A book scanner's camera hangs from a mast that stands on the table behind the book; this plate is the mast's plumb rear face up to a bend at 780 mm, and gives it a broad stance sideways. Heights are from the table, on the mast's centre plane. A web of two glued 9 mm layers meets the front face square, with tabs 60 mm high centred at 80, 400 and 710 mm and M6 screws at 200 and 560 mm. From the bend, a 9 mm plate 286 mm wide leans forward by 11 degrees and sends down six tongues, 22 mm wide on a 44 mm pitch, to 8 mm below the bend. Mast and camera weigh about 95 N, a hand may pull down with 30 N more, the rooms are dry, and 20 are needed a year.

Stance and location are the job; the load is small. On the lower edge of a 9 mm plate 480 mm wide, 125 N press with 125/(480 x 9) = 0.03 MPa. I laser-cut it from 9 mm plywood, which needs no tooling for 20 a year and cuts the slots and the outline in one go.

The plate keeps its full 480 mm up to 400 mm, then narrows to 264 mm, since the stance matters only at the foot. At the top it widens again to 286 mm to match the leaning plate.

The three web slots are 18.7 x 60.3 mm: two layers, their thickness tolerance and a glue line. Two 6.6 mm holes take the screws. Six openings, 22.3 mm wide, run down from the top edge at 789 mm to 10 mm below the bend, so the tongues end 2 mm clear of their floors and the lean is set by the web alone.

The model, in CadQuery:

```python
"""Lower back."""

import cadquery as cq

T = 9  # beech-faced plywood, left bare; T is the sheet as measured, and the slots follow it
PLAY = 0.3  # of a tab in its slot: EN 315 lets a sheet stray so far from its mean
PAIR = 2 * T + PLAY + 0.1  # a tab of two layers, with the second one's play and the glue line
M6_HOLE = 6.6
KINK_Z = 780
BACK_TAB, LOWER_TABS, LOWER_SCREWS = 60, (80, 400, 710), (200, 560)
LOWER_EDGE = ((240, 0), (240, 400), (132, 640), (132, 715), (143, 745))  # half width, height
FINGER, FINGERS, FINGER_L = 22, 13, 19


def mirrored(edge):
    """A whole outline from its right half, given upward."""
    return [*edge, *((-u, v) for u, v in reversed(edge))]


def slots(places, w, h):
    """The cutters of the slots for tabs of w x h."""
    return cq.Workplane("XY").pushPoints(places).rect(w + PLAY, h + PLAY).extrude(T)


def holes(places, d=M6_HOLE):
    return cq.Workplane("XY").pushPoints(places).circle(d / 2).extrude(T)


top = KINK_Z + T
fingers = [(FINGER * (2 * i + 1 - FINGERS // 2), top) for i in range(FINGERS // 2)]
back = (
    cq.Workplane("XY")
    .polyline(mirrored([*LOWER_EDGE, (FINGER * FINGERS / 2, top)]))
    .close()
    .extrude(T)
    .cut(slots(fingers, FINGER, 2 * FINGER_L))
    .cut(slots([(0, z) for z in LOWER_TABS], PAIR, BACK_TAB))
    .cut(holes([(0, z) for z in LOWER_SCREWS]))
)

result = back
```
